- Protective-earth contact in the male end of a mains coupling for blinds.
- Datum: the floor of the plastic well in which it stands.
- The mating half has a slot 16.4 x 2 mm with two spring fingers, 2.6 mm wide, at ±3.2 mm from the centre. It expects a blade 14 mm wide and 1 mm thick that stands 12 mm above the floor.
- Below the floor is a pocket 6.1 x 1.1 mm, 4 mm deep and open at the back. The blade goes in from the well's side and must not pull out when the coupling is parted.
- Behind the pocket a stranded 1.5 mm² earth wire is soldered on, and the joint is then cast in resin.
- It carries surges of 12 kA (8/20 µs) and fault currents of 1 kA until a 25 A fuse clears.
- 30,000 a year.

The mate fixes the front as a flat plate, so the whole contact can be one flat stamping from 1 mm brass, tinned for contact and solder. The 14 mm blade narrows to a 6 mm tang. The step between them is a shoulder that lands on the well's floor and takes the push of plugging.

Against pulling out, a tooth on each edge of the tang makes it 6.5 mm wide in the 6.1 mm pocket. The teeth slope towards the tang's end, so they slide in and then bite.

The tang is 7.6 mm long and stands 3.6 mm out of the pocket. A 1.8 mm hole there takes the wire's strands for soldering. Beside the hole 4.2 mm² of brass remains, against the wire's 1.5 mm² of copper. The corners at both ends are cut back to guide the blade into its pocket and into the mate.

CAD program (OpenSCAD, mm):

```openscad
// Earth blade, lying flat: the well's floor is at x = 0, the blade stands out of it towards -x and the tang goes in towards +x.

$fn = 96;

BLADE_T = 1;
BLADE_W = 14;
BLADE_L = 12;
TANG_W = 6;
TANG_L = 7.6;
TOOTH = 0.25;
TOOTH_X = 1;
LUG_X = 5.3;
LUG_HOLE = 1.8;
TANG = [
    [0, TANG_W / 2],
    [TOOTH_X, TANG_W / 2],
    [TOOTH_X, TANG_W / 2 + TOOTH],
    [TOOTH_X + 0.3, TANG_W / 2 + TOOTH],
    [TOOTH_X + 1, TANG_W / 2],
    [TANG_L - 1, TANG_W / 2],
    [TANG_L, TANG_W / 2 - 1]
];
BLADE_PLAN = concat(
    [[-BLADE_L, BLADE_W / 2 - 1], [1 - BLADE_L, BLADE_W / 2], [0, BLADE_W / 2]],
    TANG
);

function both_sides(half) = concat(
    [for (p = half) [p[0], -p[1]]],
    [for (i = [len(half) - 1 : -1 : 0]) half[i]]
);

module plate(plan, thickness) {
    linear_extrude(height = thickness, center = true)
        difference() {
            polygon(both_sides(plan));
            translate([LUG_X, 0])
                circle(d = LUG_HOLE);
        }
}

plate(BLADE_PLAN, BLADE_T);
```
